One of two forks of a driverless pallet truck. It enters the pallet and covers a lifting linkage. Datum: its centreline, its heel face and the floor.

- It reaches 1,090 to 1,100 mm from the heel and enters an opening 100 mm high. Runners stand 111 mm to one side and 149 mm to the other.
- The heel is an upright plate 188 mm wide.
- A castor under the tip sweeps a circle of 168 mm diameter, 966 mm from the heel. Its carrier reaches 81.5 mm above the floor.
- Pivot supports hang from the roof at 63 mm each side of the centreline, on M6 countersunk screws 88.5, 183.5, 278.5, 808.5 and 903.5 mm from the heel.
- A marker light shines out of each side 868 mm from the heel, 48 mm up, through a lens 55 by 7 mm. Two M3 countersunk screws hold it, 72 mm apart along the fork.
- A nose, a strip of 5 mm steel bent to the tip's outline, is welded on under the roof from 946.5 mm to the tip. It stands from 25 to 83 mm above the floor.
- Load 500 kg, spread; bending up to 1 kN m some 400 mm from the heel.
- 400 a year.

The castor sets both inside sizes. Its carrier leaves room for a roof whose underside is at 83 mm, and its sweep needs more than 168 mm between the walls. A 5 mm sheet bent to a channel 188 mm wide gives 178 mm inside and a top at 88 mm, 12 mm under the pallet.

The walls come down to 25 mm above the floor. That makes the section 63 mm deep, with a modulus of about 10.7 cm³ at the lower edges, so 1 kN m gives some 93 MPa. S355 takes that easily.

Laser cutting and two bends need no tooling of their own. Past the channel's end the roof runs on flat and tapers to 102 mm, which helps it find the opening. The screws for the pivot supports are countersunk, so pallets slide over them. Slots of 56 by 8 mm let the lights through.

The part in CadQuery (millimetres):

```python
"""Fork.

x runs across from its centreline, y from the truck's front toward the tip, z up from the floor. The heel face lies at y = 281.5.
"""

import cadquery as cq

FORK_W = 188
FORK_TOP = 88
FORK_LOW = 25
FORK_T = 5
FORK_R = 7.5
TAPER_Y, TIP_Y, TIP_W = 1250, 1375, 102
CHANNEL_END, RELIEF = 1228, 3  # where the nose is welded on
FORK_UNDER = FORK_TOP - FORK_T
BLOCK_X = 63  # the screws in the forks' tops
ROCKER_SCREWS = (1090, 1185)
LEVER_SCREWS = (370, 465, 560)
LAMP_Y = 1150
LAMP_Z = 48
LAMP_SCREWS = 72
LAMP_WINDOW = (56, 8)
BACK_Y = 260
BACK_T = 12
BACK_SEAT = (216, 0.5)
HEEL_T = 10
BACK_FRONT = BACK_Y - BACK_SEAT[1]
BACK_REAR = BACK_FRONT + BACK_T
FORK_ROOT = BACK_REAR + HEEL_T
CLEAR = {3: 3.4, 4: 4.5, 5: 5.5, 6: 6.6, 8: 9, 10: 11}
SINK = 2.24  # head of a countersunk screw, in diameters
SIDES = (-1, 1)


def both(half):
    """An outline's right half, with its mirror image before it."""
    return [(-x, y) for x, y in reversed(half)] + list(half)


def bar(width, top, r):
    """A bar as long as the channel, with its upper long edges rounded."""
    return (
        cq.Workplane("XY", origin=(0, FORK_ROOT, FORK_LOW))
        .box(width, CHANNEL_END - FORK_ROOT, top - FORK_LOW, centered=(True, False, False))
        .edges("|Y and >Z")
        .fillet(r)
    )


half = FORK_W / 2
channel = bar(FORK_W, FORK_TOP, FORK_R + FORK_T).cut(bar(FORK_W - 2 * FORK_T, FORK_UNDER, FORK_R))

neck = half - FORK_T - FORK_R - 1
tip = (
    cq.Workplane("XY", origin=(0, 0, FORK_UNDER))
    .polyline(both([(neck, CHANNEL_END), (neck, CHANNEL_END + RELIEF), (half, CHANNEL_END + RELIEF), (half, TAPER_Y), (TIP_W / 2, TIP_Y)]))
    .close()
    .extrude(FORK_T)
    .edges("|Z")
    .filter(lambda e: e.Center().y > TAPER_Y - 1)
    .fillet(FORK_T + FORK_R)
)

fork = (
    channel.union(tip)
    .copyWorkplane(cq.Workplane("XY", origin=(0, 0, FORK_TOP)))
    .pushPoints([(s * BLOCK_X, y) for s in SIDES for y in LEVER_SCREWS + ROCKER_SCREWS])
    .cskHole(CLEAR[6], SINK * 6, 90)
)

window = cq.Workplane("YZ", origin=(0, LAMP_Y, LAMP_Z)).slot2D(*LAMP_WINDOW).extrude(half, both=True)
fork = fork.cut(window)

for s in SIDES:
    side = cq.Plane(origin=(s * half, LAMP_Y, LAMP_Z), xDir=(0, 1, 0), normal=(s, 0, 0))
    fork = (
        fork.copyWorkplane(cq.Workplane(side))
        .pushPoints([(k * LAMP_SCREWS / 2, 0) for k in SIDES])
        .cskHole(CLEAR[3], SINK * 3, 90, FORK_T)
    )

result = fork
```
